A robot joint's cast housing ends in a sloping rim, and a PC-ABS cover closes it. A bright ring must fill the wedge between them and press a foam seal onto the rim.

Datum: joint axis and output seam; x points toward the side branch.
- Lower edge, on the squeezed foam: heights 77, 116 and 141.5 mm at x = −60.6, 0 and +60.6, in a smooth arc.
- Upper edge, against the cover: heights 97, 126 and 143 mm at the same places.
- Neighbours' outside radius: 60.4 mm at height 75, falling evenly to 58.8 mm at 145.7.
- The foam is 3 mm wide and lies flush with that outside.
- Keep the joint's inside clear to radius 56 mm.
- Indoor machine use, IP54. No load but the foam's pressure.
- 3,000 a year.

The ring is a wedge, about 20 mm high on one side and 1.7 mm on the other, with curved edges. At 3,000 a year, injection moulding gives those edges without machining. PC-ABS matches the cover, so the two can be bonded and expand alike. Silver paint gives the bright face.

The wall is 3.4 mm thick low down and 2.9 mm near the top, which backs nearly the whole width of the 3 mm foam. Its inside stays outside radius 56 mm. The outside stands 0.2 mm proud of the housing and cover.

Inside and outside both narrow upward, by about 0.9° and 1.3°, so the ring leaves core and cavity in a straight pull. The 1.7 mm side is the delicate place until the ring is bonded to the cover.

CAD program (CadQuery, mm):

```python
"""Large silver band."""

import cadquery as cq

# Z runs from the seam at the output toward the lid, X toward the branch
belly = (60.6, 66)  # widest radius, and its height
lid_r = 58.8
rim = (75, 114, 139.5)  # height of the housing's rim: far side, middle, branch side
lid_edge = (97, 126, 143)  # the same for the lid's lower edge
gear_r = 55
shoulder = 52  # housing's shoulder
stator = 29  # length
WALL = 2.2  # mouldings
GASKET_FITTED = 2
LID_POST = 50
WEB = 4.5
POCKET = 7

band_edge = tuple(z + GASKET_FITTED for z in rim)
room_r = gear_r + 1
web = shoulder + 1 + stator
deck = web + WEB + POCKET  # the face that carries the brake's catch and the boards
ledge = deck + LID_POST + WALL


def barrel_r(z):
    """Outside radius of the joint between its belly and the lid."""
    (r0, z0), (r1, z1) = belly, (lid_r, ledge)
    return r0 + (r1 - r0) * (z - z0) / (z1 - z0)


def seam(heights):
    """Three points of one of the sloping seams of a joint, from the far side to the branch."""
    far, middle, near = heights
    r = belly[0]
    edge = r + 5
    return [
        (x, middle + (near - far) / 2 * x / r + ((near + far) / 2 - middle) * (x / r) ** 2)
        for x in (-edge, 0, edge)
    ]


# Outside and inside of the silver band, which stands a little proud.
low, high = rim[0] - 3, ledge
band = (
    cq.Workplane("XZ")
    .polyline([
        (room_r + 1.2, low),
        (barrel_r(low) + 0.2, low),
        (lid_r + 0.2, high),
        (room_r + 0.1, high),
    ])
    .close()
    .revolve(360, (0, 0, 0), (0, 1, 0))
)

# All that lies between the two sloping seams.
bottom, top = seam(band_edge), seam(lid_edge)
between = (
    cq.Workplane("XZ")
    .moveTo(*bottom[0])
    .threePointArc(bottom[1], bottom[2])
    .lineTo(*top[2])
    .threePointArc(top[1], top[0])
    .close()
    .extrude(100, both=True)
)

result = band.intersect(between)
```
